This is the rigid upper jaw of a locking C-clamp. From the moving jaw's pivot, with x rearward and y up, its pad turns on a 5 mm rivet at (-66.9, 3.1). The pad's ears stand 5.8 mm apart, and the inside of its shoe lies 9.2 mm from the rivet, facing down at 10°. It must tilt 21° inward, and stop soon after 15° outward. Work 35 mm deep, with a 15 mm lip, must pass behind the pad.

The root goes into a steel channel 5.8 mm wide inside, through a slot in its back that is open at the front and ends at x = -0.9. A 5 mm rivet crosses at (-13.3, 3.2). The moving jaw needs 6.5 mm round its pivot, and the space below a line from (-13.5, -6.7) to (-7, -4.2). The pad carries 1,000 N, without play at the root. The frame is copper brazed and case hardened. 100,000 a year.

Play at the root would be magnified at the pad, so the root fills the channel and is brazed to both cheeks. At 5.6 mm thick it leaves 0.1 mm a side for copper. A horn reaches to within 0.1 mm of the slot's end, and a pin through the rivet's 5.15 mm hole holds the jaw in place in the furnace.

The arm is a C that clears the lip. Where it enters the channel it is about 16 mm deep, and 54 N·m gives roughly 230 MPa on the plain section. It is therefore a drop forging in 16MnCr5, case hardened with the frame, with 5° draft and 1 mm edge rounds.

The tip is round about the pad's rivet at 9.15 mm radius, 0.05 mm short of the shoe. Its 5.4 mm hole floats on the rivet, so the tip presses on the shoe and the rivet is spared. Flanks sloped at 15° and 25° stop the pad outward and inward.

The part in CadQuery (millimetres):

```python
"""Fixed jaw."""

import cadquery as cq
from math import cos, radians, sin, tan

JAW_RIVET = (-13.3, 3.2)
JAW_T = 5.5
SHEET_T = 1.5
SIDE_PLAY, BRAZE_GAP = 0.15, 0.1
INSIDE = JAW_T / 2 + SIDE_PLAY  # half widths of the handles and of the pads' ears
FIXED_JAW_T = 2 * (INSIDE - BRAZE_GAP)  # it fills the channel that it is brazed into
HOLE_D = 5.15
TIP_HOLE_D = 5.4  # a pad floats on its rivet, so that the jaw's tip presses on the shoe itself and spares the folds
PAD_CENTRE, PAD_TILT, PAD_GAP = (-65, -7.5), 10, 0.08
PAD_RISE = 10.7
UPPER_PAD = (
    cq.Location((*PAD_CENTRE, 0))
    * cq.Location((0, 0, 0), (0, 0, 1), PAD_TILT)
    * cq.Location((0, PAD_RISE + PAD_GAP / 2, 0))
)
UPPER_PIVOT = UPPER_PAD.toTuple()[0][:2]
DRAFT, JAW_EDGE_R = 5, 1
TIP_R, TIP_W, FLANK_OUT, FLANK_IN = PAD_RISE - SHEET_T - 0.05, 14, 15, 25


def tip(pad, *flanks):
    """The corners of a jaw's tip, from the slopes of its flanks."""
    left, right = (radians(slope) for slope in flanks)
    lean, crown = (right - left) / 2, TIP_R / cos((left + right) / 2)
    corners = [(-TIP_W / 2, TIP_W / 2 * tan(left) - TIP_R / cos(left), 1.5), (crown * sin(lean), -crown * cos(lean), TIP_R),
               (TIP_W / 2, TIP_W / 2 * tan(right) - TIP_R / cos(right), 1.5)]
    return [(*(pad * cq.Location((x, y, 0))).toTuple()[0][:2], r) for x, y, r in corners]


UPPER_TIP = tip(UPPER_PAD, FLANK_OUT, FLANK_IN)
HORN_X = -1  # the fixed jaw passes through a slot in the handle's back, and butts on its end
FIXED_JAW = [
    (HORN_X, 8, 1.5), (HORN_X, 13.2, 2.5), (-27.3, 44, 15), (-46, 42, 50), (-77.2, 31, 14), *UPPER_TIP,
    (-67.5, 20, 11), (-50.5, 27, 35), (-33.4, 29.3, 12), (-19, 9.7, 6), (-18.5, 1.5, 15),
    (-15, -6.2, 1.5), (-8, -3.6, 2), (-6.2, 5, 6)]  # root between the cheeks


def outline(corners):
    """A flat shape from its corners."""
    shape = cq.Sketch().face(cq.Wire.makePolygon([(x, y, 0) for x, y, _ in corners], close=True))
    for x, y, r in corners:
        shape = shape.vertices(cq.NearestToPointSelector((x, y, 0))).fillet(r).reset()
    return shape


def forging(corners, thickness):
    """A flat forging, with draft both ways from the parting and rounded edges."""
    return (
        cq.Workplane("XY")
        .placeSketch(outline(corners))
        .extrude(thickness / 2, taper=DRAFT)
        .faces(">Z")
        .edges()
        .fillet(JAW_EDGE_R)
        .mirror("XY", union=True)
    )


result = (
    forging(FIXED_JAW, FIXED_JAW_T)
    .copyWorkplane(cq.Workplane("XY", origin=(0, 0, FIXED_JAW_T / 2)))
    .pushPoints([JAW_RIVET])
    .hole(HOLE_D)
    .pushPoints([UPPER_PIVOT])
    .hole(TIP_HOLE_D)
)
```
